The front wheel of a rubber track turns on a fixed axle held in a sliding yoke. Distances in mm from the wheel's middle, the same to both sides.

- Ball bearings of 30 bore, inner rings from 27 to 43. The rings don't turn; they should slide on by hand and keep a little endwise freedom.
- Seal sleeves of 30 bore from 43.25 to 60.7. Each has an O-ring inside that closes to 29 and must not be cut in fitting.
- Yoke arms from 61 to 81, with slots 28.5 wide that open forward. Each slot's floor has an M8 thread at 71, pointing along the slot; the screw's head is 13 across.
- The track loads the wheel with up to 17 kN, pointing backward.
- The axle mustn't turn or drop out.
- Wet mud. 1,000 a year.

Bending sets the diameter. Each bearing passes on 8.5 kN, 36 mm from the middle of its arm, so the moment is 306 Nm and the 30 mm seat sees 115 MPa. C45 carries that without hardening.

The axle is turned 160 mm long. A 36 mm collar between the bearings leaves each ring 0.25 mm of float, and both seats are ground in one holding to 29.99 mm, so that the rings slide on.

From 60.5 outward the ends are only 28 mm thick. The O-rings pass over them with 0.5 mm to spare, then climb a 2 mm ramp onto the seat.

Each end has a flat, 3 mm deep and 17 mm wide, for the head of the M8 screw, and a 9 mm hole through it. The screws pull the axle into the slots' floors and keep it from turning. It is zinc plated, with the seats masked.

The model, in CadQuery:

```python
"""Idler axle. The flats at its ends seat the heads of the two screws that hold it in the yoke."""

import cadquery as cq

FRAME_HALF, PLATE_T = 88, 6
FRAME_INNER = FRAME_HALF - PLATE_T
IDLER_BEARING, IDLER_SHOULDER, IDLER_COLLAR_D = (30, 62, 16), 27, 36  # 6206-2RS C3
SLIDE_PLAY = 1
ARM_T = 20
ARM_INNER = FRAME_INNER - SLIDE_PLAY - ARM_T
AXLE_HALF, AXLE_FLAT, AXLE_SCREW_U = 80, 11, ARM_INNER + ARM_T / 2
AXLE_END_D, AXLE_RAMP = 28, 2  # the sleeves' O-rings pass clear over flats and screw holes, and climb a lead-in
LEAD_IN = 0.5
SEAT_PLAY = 0.01
END_FLOAT = 0.25


def both_ends(half):
    """The section of a round piece that is alike at both ends, from its upper half."""
    return half + [(r, -z) for r, z in reversed(half) if z]


def shaft_section(bearing, collar_d, shoulder, end, end_d, ramp_foot):
    """Half of a fixed shaft, from its collar to its chamfered end. It narrows to end_d by a ramp that ends at ramp_foot."""
    r, collar = (bearing[0] - SEAT_PLAY) / 2, shoulder - END_FLOAT
    last = end_d / 2
    seat = [(r, ramp_foot - AXLE_RAMP), (last, ramp_foot)]
    return [(collar_d / 2, collar), (r, collar), *seat, (last, end - 1), (last - 1, end), (0, end)]


IDLER_AXLE = shaft_section(IDLER_BEARING, IDLER_COLLAR_D, IDLER_SHOULDER, AXLE_HALF, AXLE_END_D, ARM_INNER - LEAD_IN)

piece = cq.Workplane("XZ").polyline(both_ends(IDLER_AXLE)).close().revolve(360, (0, 0, 0), (0, 1, 0))

flat = (
    cq.Workplane("XY")
    .box(10, 40, ARM_T, centered=(False, True, False))
    .translate((AXLE_FLAT, 0, ARM_INNER + 1))
)
screw_holes = (
    cq.Workplane("YZ")
    .pushPoints([(0, AXLE_SCREW_U), (0, -AXLE_SCREW_U)])
    .circle(9 / 2)
    .extrude(20, both=True)
)

result = piece.cut(flat).cut(flat.mirror("XY")).cut(screw_holes)
```
